Side wall of a placement head's frame. It ties three cross decks together, carries two knob shafts and holds the sheet cover. 200 a year.

y runs rearward from the nozzle's axis, z up from the main deck's top; mm.

- Decks end at x 49.2, where the cheek's inner face lies. M3 threads in them: y -6/14, z -11; y 26/39, z -4; y -4/10, z 63.
- Shaft journals, 4.96 across, turned by hand: (12.5, 2) and (-15, 52). Each shaft's shoulder bears on the inner face.
- The cover slides on from the front. Inside it leaves x 54.5, y -22.5 and z -32 to 158; from z 98 its front slopes back to y 0 at z 160. Its side walls end at y 20. M3 screws at y 14, z -22, 35, 88 and 152.
- A lift plate stands at y 52.
- The frame hangs from the main deck; up to 3 N comes up through the nozzle.

Both shafts mesh with gears on the decks, so deck screws and bearing holes belong in one plate, drilled in one clamping. I mill it from 6061-T6, 5 mm thick, and anodise it. That thickness puts the outer face at 54.2 mm, 0.3 mm inside the cover, and leaves room for the cover's bends and paint.

Five millimetres also does three other jobs. It gives each journal a bearing 4.7 mm long behind its chamfer, nearly the journal's diameter and enough for a shaft turned by hand. It holds M3 threads for the cover without inserts. And it takes the countersunk deck screws, whose heads must not stand out or the cover couldn't slide past.

The outline runs from y -20.5 to 44 and from z -30 to 95. Above that the cover slopes back, so only a tongue 14 mm wide goes on up to z 156, for the topmost cover screw. The inner corners beside it have 4 mm radii for the cutter.

The part in FreeCAD (millimetres):

```python
"""Right cheek. Heights below count from the bench, 290 under the main deck's top; the finished solid has its z = 0 at that top."""

import FreeCAD as App
import Part
from FreeCAD import Vector

SHEET = 1.5  # all housings; the inside bend radius is the same
COVER_PLAY = 0.3  # each side, inside a folded and coated cover that slides over a rigid piece
SCREW = 3
CLEARANCE = 3.4  # ISO 273 medium
CSK_HEAD = 2.24  # ISO 10642: head over thread


def grid(us, vs):
    return [(u, v) for u in us for v in vs]


PLACER_LIFT_Z = 290
COVER = (0, -24, 258)
COVER_X = 56
COVER_BACK = 20
COVER_TOP = 450
CHEEK_T = 5
CHEEK_X = COVER_X - SHEET - COVER_PLAY - CHEEK_T
SPINDLE_HEAD = Vector(0, 0, PLACER_LIFT_Z)
QUILL_D = 14
FEED_MODULE, FEED_TEETH = 0.5, 24
WORM_D = 12
WORM_TEETH = 36
FEED_SHAFT, WORM_SHAFT = (QUILL_D / 2 - FEED_MODULE + FEED_MODULE * FEED_TEETH / 2, 292), (-(WORM_D + FEED_MODULE * WORM_TEETH) / 2, 342)
DECK_POINTS = {"lower": grid((-6, 14), [279]), "main": grid((26, 39), [286]), "wheel": grid((-4, 10), [353])}
CHEEK_SCREWS = [p for ps in DECK_POINTS.values() for p in ps]
HEAD_COVER_SCREWS = grid([14], (268, 325, 378, 442))


def holes(points, level, way, diameter, countersink=0):
    """Cutters through the cheek at each (y, z), from its face at x = level, going along way."""
    cutters = []
    for y, z in points:
        start = Vector(level, y, z)
        cutter = Part.makeCylinder(diameter / 2, CHEEK_T, start, way)
        if countersink:
            cutter = cutter.fuse(Part.makeCone(countersink / 2, diameter / 2, (countersink - diameter) / 2, start, way))
        cutters.append(cutter)
    return cutters


inward, outward = Vector(-1, 0, 0), Vector(1, 0, 0)
front, top = COVER[1] + 3.5, COVER_TOP - 4

corners = [(front, 260), (44, 260), (44, 385), (COVER_BACK, 385), (COVER_BACK, top), (6, top), (6, 385), (front, 385)]
outline = Part.makePolygon([Vector(CHEEK_X, y, z) for y, z in corners + corners[:1]])
cheek = Part.Face(outline).extrude(outward * CHEEK_T)

# The two inside corners at the foot of the upright
feet = [e for e in cheek.Edges
        if abs(e.CenterOfMass.z - 385) < 0.01 and 5 < e.CenterOfMass.y < COVER_BACK + 1]
cheek = cheek.makeFillet(4, feet)

cutters = holes([FEED_SHAFT, WORM_SHAFT], CHEEK_X, outward, 5, countersink=5.6)
cutters += holes(CHEEK_SCREWS, CHEEK_X + CHEEK_T, inward, CLEARANCE, countersink=CSK_HEAD * SCREW + 0.1)
cutters += holes(HEAD_COVER_SCREWS, CHEEK_X + CHEEK_T, inward, SCREW)
cheek = cheek.cut(cutters).removeSplitter()

result = cheek.translated(SPINDLE_HEAD * -1)
Part.show(result)
```
